This is the front of a plug-in 6U input card, in a slot 20.32 mm wide between like neighbours; 120 are made a year. From the slot's left line and mid-height, the cage's M2.5 threads are at 7.62 mm across and ±127.9 mm high. The board's two brackets have captive M2.5 screws at 10.16 mm and ±113 mm, which pass through the front into a pull handle at each end. A ribbon connector, 8.8 × 68 mm, comes through at 10.16 mm across and 65 mm above the middle. Two status lamps on the board shine out through the front at 10.16 mm across, 17 mm above and below the middle. IEC 60297-3 sets the height at 261.85 mm. Card and connector need up to 150 N to pull out.

A flat plate is enough here, because the bracket screws clamp handle, front and board together and the pull goes straight into the board. I laser-cut it from 2.28 mm 5052, then tumble the edges and powder-coat it.

The width is 19.92 mm, which leaves 0.4 mm to the next front so that cards slide past each other. The connector's window is 0.4 mm larger than the connector each way, to take up soldering tolerance. Beside it 5.4 mm of metal remains on each edge, so the strip stays stiff where it is most cut away.

All four screw holes are 2.9 mm for M2.5, and the 0.4 mm of play lets the front settle between cage and board. Two 2.5 mm holes lie 17 mm above and below the middle.

CAD program (FreeCAD, mm):

```python
"""Input panel."""

import FreeCAD as App
import Part
from FreeCAD import Vector

PANEL = 2.28
CLEAR = {2: 2.4, 2.5: 2.9, 3: 3.4, 4: 4.5, 5: 5.5, 6: 7, 8: 9, 10: 11, 12: 14, 16: 18}  # clearance holes by thread
U = 44.45
HP = 5.08
ROW = 122.5 / 2  # screw rows of a 3 U tier
FRONT_H = {3: 128.5, 6: 261.85}
FRONT_ROW = {3: ROW, 6: ROW + 1.5 * U}
FRONT_GAP = 0.4
BOARD_H = {3: 100, 6: 233.35}
CARD_X = 2 * HP  # line of front connectors, lamps and handles
BRACKET_Z = {units: high / 2 - 3.7 for units, high in BOARD_H.items()}
FRONT_PARTS = {  # width and height, or diameter, where each passes the panel
    "Card lamp": (3.2,), "Coaxial socket": (9.6,), "Link header": (8.8, 43), "Ribbon header": (8.8, 68),
    "Address switch": (10, 34), "Mode switch": (9, 13), "Data socket": (8, 25), "Flat socket": (6, 31),
}
INPUT_FRONT = [("Ribbon header", 65)]
STATUS_HOLES, STATUS_D = (17, -17, -76), 2.5


def front_screws(pitches, units):
    columns = [0.5 * HP] if pitches < 4 else [1.5 * HP] if pitches < 10 else [1.5 * HP, (pitches - 1.5) * HP]
    return [(x, end * FRONT_ROW[units]) for x in columns for end in (-1, 1)]


def block(x, z, width, height):
    """Panel-thick block centred on x and z."""
    return Part.makeBox(width, PANEL, height, Vector(x - width / 2, -PANEL, z - height / 2))


def pin(x, z, d):
    """Panel-thick cylinder centred on x and z."""
    return Part.makeCylinder(d / 2, PANEL, Vector(x, -PANEL, z), Vector(0, 1, 0))


def front_panel(pitches, units, parts=(), holes=()):
    """Plug-in front to IEC 60297-3, from its left pitch line; holes are diameter and height."""
    panel = block(pitches * HP / 2, 0, pitches * HP - FRONT_GAP, FRONT_H[units])
    cuts = [pin(x, z, CLEAR[2.5]) for x, z in front_screws(pitches, units)]
    for part, z in parts:
        size = [s + FRONT_GAP for s in FRONT_PARTS[part]]
        cuts.append(block(CARD_X, z, *size) if size[1:] else pin(CARD_X, z, size[0]))
    for d, z in holes:
        cuts.append(pin(CARD_X, z, d))
    return panel.cut(cuts)


parts = INPUT_FRONT
status = STATUS_HOLES[:2]
fixing = CLEAR[2.5]

result = front_panel(4, 6, parts, [(fixing, end * BRACKET_Z[6]) for end in (-1, 1)] + [(STATUS_D, z) for z in status])
Part.show(result)
```
